Each folding leg of an engine stand hangs on two removable pins, and there are two legs: 12,000 pins a year, all alike.

A pin goes through an upright cheek plate, the leg's tube and a second cheek, all with 12.5 mm holes. The cheeks are 6 mm thick. The tube is 50 mm wide with 4 mm walls, and at the front pin there is a 2 mm gap on each side of it. Datum is the outer face of the first cheek. The outer face of the second is 64 mm away at the hinge and 66 mm away at the front pin. A hairpin clip of 2 mm wire, bought for 12 mm pins, secures the far end. On the near side the pin must not pull through, and it carries a bought split ring, 22 mm across, of 1.6 mm wire, for the user's finger.

The front pin takes the most load: 13 kN from the leg, shared between the two cheeks. Users push the pins in by hand, often with oily gloves, in damp workshops.

A 12 mm shank suits both the holes and the clip. In double shear it sees 13,000 / 2 / 113 = 58 MPa. Bending between the leg's walls and the cheeks is worse, 6,500 × 7 / 170 = about 270 MPa, so its strength at proof load is to be tested. It must also be cheap to make 12,000 times. The pin is cold headed from 23MnB4 wire, cross-drilled and zinc plated against damp.

The head is 18 mm across and 4 mm thick, too wide for the hole. On it stands an 11 mm knob, 9 mm high, with a 4.5 mm cross hole for the ring. The split ring's two turns lie 3.2 mm wide and bow about 1.5 mm across the knob, so they need about 3.9 mm; a 3.5 mm hole would be 0.4 mm too small. Head and knob together take only about 1.4 diameters of wire, which is easy to upset. A 0.5 mm radius under the head eases the corner.

The shank is 80 mm long. Its 2.5 mm clip hole lies 73 mm from the head, so the clip goes in with about 6 mm to spare at the wider place. The last 2 mm tapers to 10 mm, so that the pin finds its holes by hand.

CAD program (CadQuery, mm):

```python
"""Leg pin."""

import math

import cadquery as cq

PIN_D, PIN_POINT, PIN_EDGE = 12, 2, 1
PIN_HEAD_D, PIN_HEAD_H, KNOB_D, KNOB_H = 18, 4, 11, 9
PIN_L, CLIP_AT = 80, 73
RING_HOLE = 4.5  # passes both turns of the split ring, with their bow
CLIP_HOLE = 2.5
CLIP_TILT = 130
RING_AT = PIN_HEAD_H + KNOB_H / 2


def make_lock_pin():
    r, head, knob, top = PIN_D / 2, PIN_HEAD_D / 2, KNOB_D / 2, PIN_HEAD_H + KNOB_H
    pin = (
        cq.Workplane("XZ")
        .polyline([(0, -PIN_L), (r - PIN_POINT / 2, -PIN_L), (r, PIN_POINT - PIN_L), (r, 0), (head, 0),
                   (head, PIN_HEAD_H), (knob, PIN_HEAD_H), (knob, top), (0, top)])
        .close()
        .revolve(360, (0, 0), (0, 1))
    )
    # edges of the head and the knob
    pin = (
        pin.edges("%CIRCLE")
        .filter(lambda e: e.Center().z > -0.01 and abs(e.radius() - r) > 0.01)
        .fillet(PIN_EDGE)
    )
    # corner between the shank and the head
    pin = (
        pin.edges("%CIRCLE")
        .filter(lambda e: abs(e.Center().z) < 0.01 and abs(e.radius() - r) < 0.01)
        .fillet(PIN_EDGE / 2)
    )
    ring_hole = (
        cq.Workplane("XZ", origin=(0, 0, RING_AT))
        .circle(RING_HOLE / 2)
        .extrude(PIN_HEAD_D, both=True)
    )
    return pin.cut(ring_hole)


tilt = math.radians(-CLIP_TILT)
clip_hole = (
    cq.Workplane(cq.Plane(origin=(0, 0, -CLIP_AT), xDir=(0, 0, 1), normal=(math.cos(tilt), math.sin(tilt), 0)))
    .circle(CLIP_HOLE / 2)
    .extrude(PIN_D, both=True)
)

result = make_lock_pin().cut(clip_hole)
```
